- Carries an aileron servo in a wing and closes its bay from below. Servo and mount must come out together.
- Datum: on the wing's flat underside, at the middle of the servo's 40 mm length and of the bay's width; x forward, y outboard.
- Wing: some 37 mm thick here. The bay runs from x = -31 to 48, and is 60 mm wide along the span and 21 mm deep. Four plastic plugs for 2.9 mm screws sit at x ±28, y ±36.5.
- A strip, let in flush with the wing's underside, begins at x = 37 and closes the front end of the bay.
- Servo: 40 x 20 x 38 mm, lugs 11 mm below its output face, screws on 48 x 10 mm. The output face lies at y = 14, pointing outboard; its shaft is at x = 10, 10 mm above the underside.
- Arm: 20 mm long, hanging down, 4 to 6.5 mm beyond the output face, swinging 20° each way.
- Torque: 1.5 N m at stall.
- 60 a year, for left and right wings.

Standing up, a 38 mm servo with its arm is thicker than the wing, so it lies on its side and the arm reaches out through the cover. Cover and servo seat are then one piece, and four screws free the lot.

Two pads stand up from the plate behind the servo's lugs, each 8 mm deep with 2.3 mm pilot holes for tapping screws. They are 40.6 mm apart, which gives the case 0.3 mm at each end. A stalled servo loads its lugs with 1.5 / 0.048 = 31 N up and down, and the rod with up to 1.5 / (0.020 x cos 20°) = 80 N fore and aft, little for pads this size. Upright pads on a thin plate suit nylon powder printing, which needs no mould.

The plate is 74 x 84 mm and only 1.5 mm thick, because it stands proud of the wing. Its front edge just meets the strip at x = 37. The arm's slot is 46 x 4.5 mm, 1 mm clear on each side. It is symmetric along the chord, and so are the screws, so half a turn fits it to the other wing.

The model, in build123d:

```python
"""Servo mount. Screwed over the wing's servo pocket, it comes out with the servo; drawn about the middle of the servo's length and of the pocket's width, outboard along -Y."""

from build123d import *

SIDES = (-1, 1)
PLAY = 0.3
BOSS_L = 8
PILOT = 2.3
SKIN_HOLE = 3.2
SERVO, SERVO_SHAFT, SERVO_LUG, SERVO_HOLES = (40, 20, 38), 10, (-11, -8.5), (48, 10)  # standard servo
ARM_Z = (4, 6.5)
WING_SERVO_OUT = 14
MOUNT_PLATE = (74, 84, 1.5)
MOUNT_SCREWS = (28, 36.5)


def block(x0, x1, y0, y1, z0, z1, mode=Mode.ADD, at=Plane.XY):
    corner = at.from_local_coords((min(x0, x1), min(y0, y1), min(z0, z1)))
    add(Solid.make_box(abs(x1 - x0), abs(y1 - y0), abs(z1 - z0), Plane(corner, at.x_dir, at.z_dir)), mode=mode)


def boss(start, along, d, length, mode=Mode.ADD):
    add(Solid.make_cylinder(d / 2, length, Plane(start, z_dir=along)), mode=mode)


def hole(start, along, d, length):
    boss(start, along, d, length, Mode.SUBTRACT)


def outline(points, r=0, holes=(), on=Plane.XY):
    """A polygon with corners of radius r, less round holes (x, y, d)."""
    with BuildSketch(on) as sketch:
        Polygon(*points, align=None)
        if r:
            fillet(sketch.vertices(), r)
        for x, y, d in holes:
            with Locations((x, y)):
                Circle(d / 2, mode=Mode.SUBTRACT)
    return sketch.sketch


def rectangle(x0, x1, y0, y1):
    return [(x0, y0), (x1, y0), (x1, y1), (x0, y1)]


def centred(w, h, x=0, y=0):
    return rectangle(x - w / 2, x + w / 2, y - h / 2, y + h / 2)


def corners(x, y):
    return [(i * x, j * y) for i in SIDES for j in SIDES]


SERVO_SCREWS = [(SERVO_SHAFT - SERVO[0] / 2 + x, y) for x, y in corners(SERVO_HOLES[0] / 2, SERVO_HOLES[1] / 2)]


def servo_seat(plane):
    """Two pads under a servo's lugs, and room between them for its case."""
    middle = SERVO_SHAFT - SERVO[0] / 2
    for side in SIDES:
        block(middle + side * (SERVO[0] / 2 + PLAY), middle + side * 28, -SERVO[1] / 2, SERVO[1] / 2, SERVO_LUG[0] - BOSS_L, SERVO_LUG[0], at=plane)
    block(middle - SERVO[0] / 2 - PLAY, middle + SERVO[0] / 2 + PLAY, -SERVO[1] / 2, SERVO[1] / 2, -SERVO[2], 0, Mode.SUBTRACT, plane)
    for x, y in SERVO_SCREWS:
        hole(plane.from_local_coords((x, y, SERVO_LUG[0])), -plane.z_dir, PILOT, BOSS_L)


servo = Plane((SERVO[0] / 2 - SERVO_SHAFT, -WING_SERVO_OUT, SERVO[1] / 2), (1, 0, 0), (0, -1, 0))
with BuildPart() as mount:
    extrude(outline(centred(*MOUNT_PLATE[:2]), 5, [(*p, SKIN_HOLE) for p in corners(*MOUNT_SCREWS)]), -MOUNT_PLATE[2])
    servo_seat(servo)
    block(-23, 23, -WING_SERVO_OUT - ARM_Z[0] + 1, -WING_SERVO_OUT - ARM_Z[1] - 1, -MOUNT_PLATE[2], 0, Mode.SUBTRACT)

result = mount.part
```
